Power cables run down the leg of a tall yard machine in an upright steel channel, 160 wide, 80 deep and 4 thick, welded to the leg with its open side outward. Something has to cross the open side at six heights, 900 apart, so that the cables can't swing out while the machine drives or in wind.

The cables are 14 to 26 mm thick and are drawn in from above after painting, so the channel's full depth must stay free and no edge may catch them. Loads are small: the cables' push, and now and then a boot or a tool. The channel can be welded to. Exposure is rain and salt air. There are two such channels on a machine; we need 1,800 pieces a year.

A short flat bar across the mouth does the whole job. It comes as S355 bar of 60 x 6 and is only sawn to length, with no holes or bends, which suits a piece needed twelve times a machine.

At 180 mm it overlaps the 160 mm channel by 10 on each side. That ledge takes a fillet weld from outside, so nothing projects into the cables' way and the full depth stays open. I weld it because the cables are drawn in endwise, and the strap never has to come off.

The 60 mm width gives the cables a broad face to lie against. The 6 mm thickness is stiff enough over a 160 mm span for a boot, and close enough to the channel's 4 mm wall to weld without burning through.

The part in FreeCAD (millimetres):

```python
"""Tray strap."""

import FreeCAD as App
import Part
from FreeCAD import Vector

TRAY_W = 160


def make_tray_strap():
    length = TRAY_W + 20
    return Part.makeBox(6, 60, length, Vector(-3, -30, -length / 2))


result = make_tray_strap()
Part.show(result)
```
